This pin carries the movement of a regulator's diaphragm down to its poppet, 3 mm per stroke, with up to 185 N (a 32 N return spring plus 20 bar on 76 mm²), and also closes the diaphragm's bleed hole. Heights are from the poppet's top face with the valve shut: the poppet has a 3 mm bore 6.5 mm deep and two 1.5 mm air holes 3.1 mm off the axis that must stay open; outlet air flows up to 23 mm through a throat narrowing from 12 to 10.6 mm. A 5.5 mm guide bore from 24.3 to 32.2 mm must be sealed by a 2.8 x 1.5 mm O-ring, so that the diaphragm's chamber isn't fed from the throat, and the bleed hole, 2 mm wide, opens downward in a 45° cone with its 4.4 mm mouth at 35.2 mm; 60,000 a year, 5 to 50 °C, oily air.

Three jobs meet on one axis: pushing the poppet, sealing the guide and closing the bleed. A turned pin keeps them concentric. Aluminium 6061-T6 is ample, since the smallest section, the 2.9 mm groove floor, sees 185 / 6.6 = 28 MPa. Hard anodising protects the sliding land.

The lower end is a 3.03 mm pin pressed into the poppet, with a shoulder that takes the push. It is turned to 3.00 mm, and hard anodising adds the other 0.03 mm. Turned to 3.03 mm, it would come out of the bath at 3.06 mm, with twice the interference, 0.06 mm. For the first 6 mm the stem is only 4 mm thick, because the poppet's air holes begin 2.35 mm from the axis and a 6 mm stem would cover part of them. The middle stays as drawn 6 mm bar.

The 5.41 mm land runs in the 5.5 mm guide. Its groove is centred at 29 mm, so the O-ring is still inside the bore with the valve 3 mm open, and is squeezed by (1.5 − 1.3) / 1.5 = 13%. The tip, a 2 mm radius hemisphere, closes the 45° cone even when tilted.

The part in FreeCAD (millimetres):

```python
"""Valve stem."""

import FreeCAD as App
import Part
from FreeCAD import Vector
from math import sqrt

SEAT_Z = 34
GUIDE_D = 5.5
CLAMP_Z = 72
RIM_GAP = 1.6
HUB_GAP = 1.2
DISC_T = 3
RELIEF_CONE = 2.2
DIAPHRAGM_Z = CLAMP_Z + RIM_GAP - HUB_GAP / 2
DISC_Z = DIAPHRAGM_Z - HUB_GAP / 2 - DISC_T
POPPET_Z = SEAT_Z + 0.2
RING_GROOVE = 2
STEM_BAR, STEM_D, STEM_NECK, PIN_D, PIN_TIGHT, PIN_L = 6, 4, 6, 3, 0.03, 6
COAT = 0.03  # hard anodising gives the pin its tight size, so it is turned this much smaller
PISTON_D, PISTON_Z0, PISTON_Z1, STEM_RING, STEM_GROOVE = GUIDE_D - 0.09, 21.5, 31.5, 29, 2.9  # hard anodising adds 0.03
STEM_L = DISC_Z + RELIEF_CONE - STEM_D / 2 * (sqrt(2) - 1) - POPPET_Z


def turned(*points):
    """An outline of (radius, height) revolved about z."""
    outline = [Vector(x, 0, z) for x, z in points]
    face = Part.Face(Part.makePolygon(outline + outline[:1]))
    return face.revolve(Vector(0, 0, 0), Vector(0, 0, 1), 360)


r, pin, piston, groove = STEM_D / 2, (PIN_D + PIN_TIGHT - COAT) / 2, PISTON_D / 2, STEM_GROOVE / 2
stem = turned((0, -PIN_L), (pin - 0.3, -PIN_L), (pin, 0.6 - PIN_L), (pin, 0), (r, 0), (r, STEM_NECK), (STEM_BAR / 2, STEM_NECK + 1),
              (STEM_BAR / 2, PISTON_Z0 - 0.5), (piston, PISTON_Z0),
              (piston, STEM_RING - RING_GROOVE / 2), (groove, STEM_RING - RING_GROOVE / 2), (groove, STEM_RING + RING_GROOVE / 2),
              (piston, STEM_RING + RING_GROOVE / 2), (piston, PISTON_Z1), (r, PISTON_Z1 + 1), (r, STEM_L - r), (0, STEM_L - r))
tip = Part.makeSphere(r, Vector(0, 0, STEM_L - r), Vector(0, 0, 1), 0, 90, 360)

result = stem.fuse(tip).removeSplitter()
Part.show(result)
```
